Turning anticlockwise seen from above, this propeller should lift 1.35 N at 4,800 rpm for 20 mN m, on a toy that will strike walls and furniture. Its shaft is 2.99 mm across and ends 38.2 mm above the shells' seam, with a flat 1.1 mm off the axis from 31 mm up and, square to it, a 1.5 mm cross hole at 33.7 mm; below is a bearing with its top at 27.5 mm, whose inner ring is 4.4 mm across. A motor hood reaches 31.2 mm high from 8.5 mm off the axis, and a guard's rim lower down comes within 99.9 mm in plan. A 14.4 mm cap closes the top with two hooks, 2.4 mm wide, that catch 6.1 mm below its rim. Two go on each craft, so 200,000 a year.

Slow, wide discs lift efficiently, so I use nearly all the room: 97 mm radius, two blades up to 21 mm wide. The blade angle falls from about 28 degrees at 27 mm radius to 11 at 87 mm, close to 100 mm of pitch over the outer half.

Polypropylene bends when a blade hits something. A blade of about 1.3 g centred 50 mm out pulls 0.0013 x 0.05 x 503² = 16 N, about 1 MPa at the root. Thickness, square to the blade's face, falls from about 2.1 mm at the hub to about 0.8 mm at the tip.

The stem's bore is 0.03 mm tight, with a flat that takes the torque. It is blind, so the shaft stops on its floor with the cross holes in line for a 1.4 mm screw. The stem's 4 mm end touches only the bearing's inner ring.

Four windows in the hub's floor catch the cap's hooks, and pointed teeth turn the hooks into them.

CAD program (CadQuery, mm):

```python
"""Propeller CCW."""

import math
import cadquery as cq

WALL = 1
DRAFT = 1
CORE_DRAFT = 0.6
PLAY = 0.1
LEAD_IN = 0.3
SHAFT_Z = -6.8
SHAFT_L = 45
FLAT_Y, FLAT_Z = 1.1, 31  # drives the propeller and lines up the cross holes
THRUST_D = 4
STEM_D, STEM_Z, HUB_D, HUB_Z, HUB_TOP = 6.4, 27.6, 14.4, 37, 44.5
HUB_WAIST = 41
HUB_BORE, HUB_FLOOR, STEM_BORE = 11.7, 38.3, 2.96
SOCKET_D, SOCKET_TOP, HUB_SPRUE = 5.4, 39.4, (2, 47.4)  # over the blind bore, and what is left of the sprue
CROSS_Z = 33.7
CROSS_PILOT = 1.1
CROSS_SEAT = 2.9
CROSS_RECESS = 3
PROP_R = 97
BLADE_ROWS = (
    (3, 4, 43, -2.8, 38.4, 2.8), (15, 7.2, 44.7, -2.2, 38.4, 2), (27, 10.3, 46, -3, 39, 1.5), (39, 11.8, 46.5, -5.4, 39.9, 1.2), (51, 12.3, 46.8, -7.4, 40.9, 1.1),
    (63, 11.9, 46.8, -8.5, 41.8, 1), (75, 10.7, 46.7, -8.6, 42.6, 0.9), (87, 8.5, 46.5, -7.6, 43.5, 0.85), (99, 5, 46.2, -5.6, 44.4, 0.8),
)
BLADE_EDGE, CAMBER = 0.8, 0.04
BLADE_TIP = ((88, 9.5), (95, 3), (PROP_R, -7))
HOOK_W = 2.4
HOOK_LEDGE = 38.5
HOOK_WINDOW = (4.3, 6.3)
GUIDE_R, GUIDE_Z, GUIDE_MOUTH = 4.6, (39.2, 42.8), 7.2  # four teeth in the hub turn the cap's hooks into the windows


def slope(degrees):
    return math.tan(math.radians(degrees))


def Round(d, tip, root, draft=0):
    """A boss or core pin along Z: d across at tip, and wider toward root by its draft."""
    length = abs(root - tip)
    base, along = cq.Vector(0, 0, tip), cq.Vector(0, 0, root - tip)
    if draft:
        solid = cq.Solid.makeCone(d / 2, d / 2 + length * slope(draft), length, base, along)
    else:
        solid = cq.Solid.makeCylinder(d / 2, length, base, along)
    return cq.Workplane(obj=solid)


def Block(length, width, tip, root, draft=0):
    """A rib or pocket along Z: length by width at tip, and larger toward root by its draft."""
    grown = 2 * abs(root - tip) * slope(draft)
    return (
        cq.Workplane("XY", origin=(0, 0, tip))
        .rect(length, width)
        .workplane(offset=root - tip)
        .rect(length + grown, width + grown)
        .loft(ruled=True)
    )


def turned(body, angle):
    return body.rotate((0, 0, 0), (0, 0, 1), angle)


def blade_curve(row, middle, edge):
    """Bezier points of a line across the blade, so far above its camber line in the middle and at the edges."""
    r, lead_y, lead_z, trail_y, trail_z, _ = row
    centre = cq.Vector(r, (lead_y + trail_y) / 2, (lead_z + trail_z) / 2)
    half = cq.Vector(0, (lead_y - trail_y) / 2, (lead_z - trail_z) / 2)
    crown = CAMBER * (lead_y - trail_y) + middle
    sag = crown - edge
    return [centre + half + cq.Vector(0, 0, crown - sag), centre + cq.Vector(0, 0, crown + sag), centre - half + cq.Vector(0, 0, crown - sag)]


def blade():
    sections = []
    for row in BLADE_ROWS:
        back, face = (blade_curve(row, side * row[5] / 2, side * max(BLADE_EDGE, row[5] / 2) / 2) for side in (1, -1))
        sections.append(cq.Wire.assembleEdges([
            cq.Edge.makeBezier(back),
            cq.Edge.makeLine(back[2], face[2]),
            cq.Edge.makeBezier(face[::-1]),
            cq.Edge.makeLine(face[0], back[0]),
        ]))
    beyond_tip = (
        cq.Workplane("XY")
        .moveTo(*BLADE_TIP[0])
        .threePointArc(BLADE_TIP[1], BLADE_TIP[2])
        .lineTo(PROP_R + 6, -12)
        .lineTo(PROP_R + 6, 14)
        .close()
        .extrude(60)
    )
    return cq.Workplane(obj=cq.Solid.makeLoft(sections)).cut(beyond_tip)


def hook_windows():
    """Four openings under the hub, clear of the blades' roots, whose ledges hold the cap's hooks."""
    slot = Block(HOOK_W + 0.6, HUB_D, HOOK_LEDGE, HUB_Z - 1, 2)
    return (
        turned(slot, 45)
        .union(turned(slot, 135))
        .intersect(Round(2 * HOOK_WINDOW[1], HOOK_LEDGE, HUB_Z - 1, DRAFT))
        .cut(Round(2 * HOOK_WINDOW[0], HUB_Z - 1, HOOK_LEDGE, DRAFT))
    )


def hook_guides():
    """Four pointed teeth round the hub's bore, with a funnel over each window."""
    throat, (foot, top) = HOOK_W / 2 + 0.3, GUIDE_Z
    funnel = (
        cq.Workplane("XZ")
        .polyline([(throat, HUB_FLOOR), (throat, foot), (GUIDE_MOUTH / 2, top), (-GUIDE_MOUTH / 2, top), (-throat, foot), (-throat, HUB_FLOOR)])
        .close()
        .extrude(40, both=True)
    )
    return (
        Round(HUB_BORE + WALL, top, HUB_FLOOR)
        .cut(Round(2 * GUIDE_R, HUB_FLOOR, top, DRAFT))
        .cut(turned(funnel, 45))
        .cut(turned(funnel, 135))
    )


def stem_bore():
    """A straight blind seat with a flat. The shaft's end stops on its floor, where the two cross holes are in line."""
    floor, ramp = SHAFT_Z + SHAFT_L, FLAT_Z + PLAY
    flat = (
        cq.Workplane("YZ")
        .polyline([(STEM_BORE / 2, ramp), (STEM_D, ramp), (STEM_D, floor), (FLAT_Y, floor), (FLAT_Y, ramp + 2 * LEAD_IN)])
        .close()
        .extrude(STEM_D, both=True)
    )
    return Round(STEM_BORE, floor, STEM_Z).cut(flat).union(Round(STEM_BORE, STEM_Z + LEAD_IN, STEM_Z, 30))


def make_propeller_ccw():
    stem, hub = STEM_D / 2, HUB_D / 2
    body = (
        cq.Workplane("XZ")
        .polyline([
            (0, STEM_Z), (THRUST_D / 2, STEM_Z), (stem - 0.1, STEM_Z + 0.6), (stem + 0.1, HUB_Z), (hub - 0.9, HUB_Z),
            (hub - 0.1, HUB_Z + 0.7), (hub, HUB_WAIST), (hub - 0.1, HUB_TOP), (0, HUB_TOP),
        ])
        .close()
        .revolve(360, (0, 0, 0), (0, 1, 0))
    )
    one_blade = blade()
    recess = cq.Workplane("ZX", origin=(0, CROSS_SEAT, CROSS_Z)).circle(CROSS_RECESS / 2).extrude(STEM_D - CROSS_SEAT)
    pilot = cq.Workplane("ZX", origin=(0, 0, CROSS_Z)).circle(CROSS_PILOT / 2).extrude(STEM_D, both=True)
    return (
        body.union(one_blade)
        .union(turned(one_blade, 180))
        .cut(Round(HUB_BORE, HUB_FLOOR, HUB_TOP + 2, CORE_DRAFT))
        .union(hook_guides())
        .union(Round(SOCKET_D, SOCKET_TOP, HUB_FLOOR, 10))
        .union(Round(*HUB_SPRUE, SOCKET_TOP, DRAFT))
        .cut(stem_bore())
        .cut(hook_windows())
        .cut(recess)
        .cut(pilot)
    )


result = make_propeller_ccw()
```
